This cover closes the upper part of a pool cleaner's track drive on one side. It keeps fingers and leaves out, and the owner should see through it whether something is caught.

Positions are from the drive pulley's axis, depths outward from the chassis' side face.
- Track over the pulley: 37 mm radius. Two guide rollers of 25 mm radius, 64 mm to each side and 10.5 mm lower. The track ends at depth 33. It leaves to both sides under the rollers; below the ends of the shell's edge its lugs pass about 39 mm below the axis.
- The rollers' posts end at depth 34.3. The side plate's rim lies at 36.5 and holds the cover against them.
- Stubs of the side plate pass through: 15 mm at the pulley, 13.2 mm at each roller.
- The shell is cut out round the cover, 0.8 to 0.9 mm clear of it. Beside the cover its lower edge runs 32.3 mm below the axis, out to 99.7 mm each side; close the strip under it.
- Pool water and sun; 60,000 a year.

The owner has to see the track, so the cover is clear polycarbonate, injection moulded in a polished tool. The grade must be UV-stabilised, since plain polycarbonate yellows and turns brittle in the sun. Its form follows what turns beneath: a large lobe over the pulley and a smaller one over each roller, with walls of about 2 mm. Radially, more than 2 mm stays free to the track's lugs and to the rollers.

The outer face is 2.2 mm thick, exactly the space between the posts' ends and the side plate's rim. It is therefore trapped there and needs no screws. Holes of 15.8 and 13.6 mm let the stubs through. The outer edge is bevelled by 3.6 mm.

At each side a 2 mm foot reaches out to 99 mm and closes the strip under the shell. The walls have 1 degree of draft and the feet slope slightly along the pull, so the tool can part on a slant along them without slides. The walls' lower ends are cut flush with the feet's undersides. Left level, they would stand up to 0.4 mm below them and catch in the tool, since their outer sides lean against the pull there.

The inside corners at the feet and in the valleys between the lobes have a radius of at least 1 mm, since polycarbonate cracks from sharp notches. A larger one at the feet would come too near the shell's lower edge, which clears this one by 0.3 mm.

The model, in CadQuery:

```python
"""Drive cover. Y points outward and Z up; the pulley's axis lies at X 0, Z 124, and the chassis' side face at Y 155."""

import math
import cadquery as cq

DRAFT = 1.0
PULLEY_Z = 124
ROLLER_X, ROLLER_Z = 64, 113.5
TUB_Y = 155
PLATE_Y0 = 191.5
HOOD_R, ROLLER_HOOD_R, HOOD_FOOT_X, HOOD_FOOT_Z, COVER_Y = 42.7, 29.7, 99, 89, 189.3
VALLEY = (42.2, 135)  # axis of the radius between pulley lobe and roller lobe, which is 1 at the chassis and widens outward


def both(half):
    """An outline from its right half."""
    return half + [(-x, y) for x, y in half[::-1] if x]


def bore(x, z, d):
    return cq.Workplane("XZ", origin=(x, 185, z)).circle(d / 2).extrude(-10)


def hood(inset, y0, y1, edge):
    """The three-lobed hump over pulley and guide rollers, with a bevelled outer edge and rounded valleys."""
    lean = (y1 - edge - y0) * math.tan(math.radians(DRAFT))

    def side(r, way=1):
        return [(r - way * inset, y0), (r - way * (inset + lean), y1 - edge), (r - way * (inset + lean + 0.7 * edge), y1)]

    def lobe(r, x, z, way=1):
        profile = [(0, y0), *side(r, way), (0, y1)]
        return cq.Workplane("XY", origin=(x, 0, z)).polyline(profile).close().revolve(360, (0, 0, 0), (0, 1, 0))

    base = (
        cq.Workplane("XY", origin=(0, 0, 60))
        .polyline(both(side(ROLLER_X + ROLLER_HOOD_R - 0.2)))
        .close()
        .extrude(ROLLER_Z - 60)
    )
    web = (  # fills the valleys, from which the radius is then cut
        cq.Workplane("XZ", origin=(0, y0, 0))
        .polyline(both([(40, 100), (ROLLER_X, ROLLER_Z), VALLEY, (0, PULLEY_Z)]))
        .close()
        .extrude(y0 - y1)
    )
    rollers = lobe(ROLLER_HOOD_R, -ROLLER_X, ROLLER_Z).mirror("YZ", union=True)
    valley = lobe(1, *VALLEY, way=-1)
    return (
        base.union(web)
        .union(lobe(HOOD_R, 0, PULLEY_Z))
        .union(rollers)
        .cut(valley)
        .cut(valley.mirror("YZ"))
    )


def make_drive_cover():
    foot = ROLLER_X + ROLLER_HOOD_R

    def outline(y, x, z):
        """A foot, with its radius at the wall."""
        return (
            cq.Workplane("XZ", origin=(0, y, 0))
            .moveTo(foot - 6, 70)
            .lineTo(HOOD_FOOT_X, 70)
            .lineTo(HOOD_FOOT_X, z)
            .lineTo(x + 1, z)
            .tangentArcPoint((-1, 1))
            .lineTo(x, z + 2)
            .lineTo(foot - 6, z + 2)
            .close()
            .val()
        )

    levels = [
        outline(TUB_Y + 0.3, foot - 0.25, HOOD_FOOT_Z + 2.4),
        outline(PLATE_Y0 - 3.6, foot - 0.82, HOOD_FOOT_Z + 2),
        outline(PLATE_Y0, foot - 3.34, HOOD_FOOT_Z + 2),
    ]  # follow the wall's draft and bevel
    right_foot = cq.Workplane(obj=cq.Solid.makeLoft(levels, True))

    under = (  # ends walls and feet flush, on one slope
        cq.Workplane("YZ")
        .polyline([(150, 50), (COVER_Y, 50), (COVER_Y, HOOD_FOOT_Z), (150, HOOD_FOOT_Z + 0.46)])
        .close()
        .extrude(120, both=True)
        .edges("|X and >Y")
        .edges(">Z")
        .fillet(1)
    )
    below = cq.Workplane("XY", origin=(0, 175, 50)).box(240, 50, 28, centered=(True, True, False))

    return (
        hood(0, TUB_Y + 0.3, PLATE_Y0, edge=3.6)
        .union(right_foot)
        .union(right_foot.mirror("YZ"))
        .cut(hood(2, TUB_Y - 0.7, COVER_Y, edge=2.4))
        .cut(under)
        .cut(below)
        .cut(bore(0, PULLEY_Z, 15.8))
        .cut(bore(ROLLER_X, ROLLER_Z, 13.6))
        .cut(bore(-ROLLER_X, ROLLER_Z, 13.6))
    )


result = make_drive_cover()
```
